Two upright racks of a hopping toy need tying together at the top by a piece that also carries its rubber bands. The racks' centre planes are 38.1 mm apart, each rack is 5.5 mm wide, and their flat back faces lie in one plane, each with a 2.3 mm hole for a 2.9 mm thread-forming screw, 4.2 mm below the rack's top. Two flat bands, 1.6 mm wide, pass over the middle and pull 7.5 N down and 4.1 N forward at most, once every two seconds; they must not wander sideways, and a child hooks them on by hand. The toy's head slopes down to the rear under this piece; at full rise it stops 7.4 mm below the line of the screws, measured 2.5 mm in front of the racks' back faces, and its crown, further forward, rises past that line. 60,000 are needed a year, for indoor use.

Bending in the middle sets the section. Half of each pull acts 19 mm from a screw, which gives 71 N mm downward and 39 N mm forward. The bar is 7.2 mm high and 3.2 mm thick, with another 1 mm on its front over the middle 16.4 mm. There the stress is 71/36 + 39/21 = 4 MPa, little for ABS.

Two flanges, 9.4 mm apart and 1.5 mm thick, keep both bands in the middle. They end 7.3 mm below the screws' line, just clear of the head. The edges that the bands bend over are rounded, and so are the flanges' corners; the flanges' long rims stay square.

At each end, an 8 mm boss sinks the screw head by 1 mm and leaves 3.4 mm under it. Everything draws along the screws, so a plain two-part mould, parted at the face toward the racks, forms the whole piece.

The part in build123d (millimetres):

```python
"""Crossbar. X points to the rear, Y up along the racks, Z across them from the middle.
The racks' back faces lie on X = 24, where the mould parts, and the screws' line on Y = 129.3."""

from build123d import *

DRAFT = 1
FINE_DRAFT = 0.6
FIT = 0.1  # a side, round the screw's head
SCREW_HEAD = 5.5
SCREW_HOLE = 3.1
RACK_BACK = 24
RACK_Z = 19.05
BAR_AT = 129.3
BAR_H, BAR_T, BAR_BOSS, BAR_BOSS_T, BAR_SEAT = 7.2, 3.2, 8, 4.4, 3.4
FLANGE_Z, FLANGE_T, FLANGE_FRONT, FLANGE_BACK, FLANGE_LOW, FLANGE_TOP = 4.7, 1.5, 21.5, 28, 122, 134.4  # the flanges keep the bands in
SADDLE_FRONT, SHOULDER_Z = 23, 8.2

behind = Plane.YZ.offset(RACK_BACK)
with BuildPart() as bar:
    with BuildSketch(behind):
        with Locations((BAR_AT, 0)):
            Rectangle(BAR_H, 2 * RACK_Z)
    extrude(amount=BAR_T, taper=DRAFT)
    fillet(bar.faces().sort_by(Axis.X)[-1].edges().filter_by(Axis.Z), 1.6)
    with BuildSketch(behind):
        with Locations((BAR_AT, RACK_Z), (BAR_AT, -RACK_Z)):
            Circle(BAR_BOSS / 2)
    extrude(amount=BAR_BOSS_T, taper=DRAFT)
    with BuildSketch(behind):
        with Locations((BAR_AT, 0)):
            Rectangle(BAR_H, 2 * SHOULDER_Z)
    extrude(amount=SADDLE_FRONT - RACK_BACK)
    fillet(bar.faces().sort_by(Axis.X)[0].edges().filter_by(Axis.Z), 0.9)
    with BuildSketch(behind) as cheeks:
        with Locations([((FLANGE_LOW + FLANGE_TOP) / 2, way * (FLANGE_Z + FLANGE_T / 2)) for way in (1, -1)]):
            Rectangle(FLANGE_TOP - FLANGE_LOW, FLANGE_T)
    extrude(cheeks.sketch, FLANGE_BACK - RACK_BACK, taper=FINE_DRAFT)
    extrude(cheeks.sketch, FLANGE_FRONT - RACK_BACK)
    fillet(bar.edges().filter_by(Axis.Z).filter_by(lambda e: abs(e.center().Y - BAR_AT) > BAR_BOSS / 2 + 0.5 and abs(e.center().X - RACK_BACK) > 1), 0.9)
    with Locations(Plane.YZ.offset(RACK_BACK + BAR_BOSS_T)):
        with Locations((BAR_AT, RACK_Z), (BAR_AT, -RACK_Z)):
            CounterBoreHole(SCREW_HOLE / 2, SCREW_HEAD / 2 + FIT, BAR_BOSS_T - BAR_SEAT)

result = bar.part
```
